Two flat centre plates of a small racing quadcopter must be held 11 mm apart at four points, x ±21.5 and y ±22 mm from the craft's middle. Farther out, the same gap holds the craft's 3 mm thick arms with 8 mm spacers on them. The lower plate is 2 mm thick and the upper 1.5 mm, each with a 3.2 mm hole at every point for a stock M3 × 6 screw. A knock on the bodywork above can pull the plates apart with up to 60 N at one point. A 36 mm square circuit board lies between the plates, centred on the craft. Pupils take the joint apart with hand tools, and 2,000 pieces are needed a year.

A tie of 11 mm falls between the common 10 and 12 mm standoffs, so this one is made. It is cut from hexagon bar in aluminium 6061-T6, 5.5 mm across flats, so a spanner can hold it while a screw is driven. Its corners reach 3.2 mm from the axis and stay clear of the circuit board.

The M3 thread runs right through, so it is drilled and tapped from one end. The screws enter 4 mm from below and 4.5 mm from above, which leaves 2.5 mm between their tips. Around the thread about 19 mm² of metal remains, so 60 N gives only 3 MPa.

Both ends are turned to 5.4 mm diameter, which takes the sharp corners off the faces that meet the plates. The thread opens to 3.4 mm at each end as a lead for the screw. Black anodising finishes it.

CAD program (FreeCAD, mm):

```python
"""Pillar. The origin is on its own axis, at the lower end."""

import math
import FreeCAD as App
import Part
from FreeCAD import Vector

ARM_T = 3
THREAD_D = 3
HEX_AF, HEX_END_D = 5.5, 5.4
SPACER_L = 8
PILLAR_L = ARM_T + SPACER_L
EDGE_BREAK, THREAD_LEAD_D = 0.3, 3.4


def hexagon(length):
    """Hexagon bar with turned ends; its flats lie across Y."""
    corner_r = HEX_AF / math.sqrt(3)
    bar = Part.makeCylinder(corner_r + EDGE_BREAK, length)
    rims = [e for e in bar.Edges if isinstance(e.Curve, Part.Circle)]
    bar = bar.makeChamfer(corner_r + EDGE_BREAK - HEX_END_D / 2, rims)
    corners = [
        Vector(corner_r * math.cos(math.radians(a)), corner_r * math.sin(math.radians(a)), 0)
        for a in range(0, 360, 60)
    ]
    profile = Part.Face(Part.makePolygon(corners + corners[:1]))
    return bar.common(profile.extrude(Vector(0, 0, length)))


length = PILLAR_L
lead_depth = (THREAD_LEAD_D - THREAD_D) / 2

post = hexagon(length)
post = post.cut(Part.makeCylinder(THREAD_D / 2, length))
for z, direction in ((0, Vector(0, 0, 1)), (length, Vector(0, 0, -1))):
    post = post.cut(
        Part.makeCone(THREAD_LEAD_D / 2, THREAD_D / 2, lead_depth, Vector(0, 0, z), direction)
    )

result = post
Part.show(result)
```
